When a screw compressor stops, its intake disc rises against a seat and must keep oily air from blowing back into the air filter. The disc needs a soft sealing face that can be replaced without tools. It is 94 mm across and has a neck of 62 mm diameter, 2 mm high, under a button of 72 mm. The seat is a flat aluminium face round a 76 mm opening, and the button enters that opening. The disc travels 32 mm between its seats. The air may reach 110 °C and, for a moment after a stop, 8.6 bar. One per machine makes 300 a year.

Hot oil mist rules out natural rubber and is hard on nitrile, so I choose FKM. A flat ring cut from 2 mm sheet is enough, and needs no mould at 300 a year. The thickness fills the neck's height. The bore is 61.6 mm, 0.4 mm under the neck, so the ring grips without glue; to fit it, a hand stretches it by 17% over the 72 mm button. Outside it measures 90 mm, which gives a contact band 7 mm wide round the 76 mm opening and leaves the disc 2 mm proud all round, so the rubber is backed everywhere. At 8.6 bar the disc presses with up to 0.86 × π/4 × 90² = 5.5 kN, about 3 MPa on that band.

The model, in FreeCAD:

```python
"""Disc seal. A flat rubber ring, which grips the neck under its button."""

import FreeCAD as App
import Part
from FreeCAD import Vector

DISC_SEAL = (62, 90, 2)


def make_ring(inside, outside, length):
    """Spacers, sleeves, tubes and flat round gaskets."""
    ring = Part.makeCylinder(outside / 2, length)
    return ring.cut(Part.makeCylinder(inside / 2, length))


sizes = DISC_SEAL

hole, d, t = sizes

result = make_ring(hole - 0.4, d, t)
Part.show(result)
```
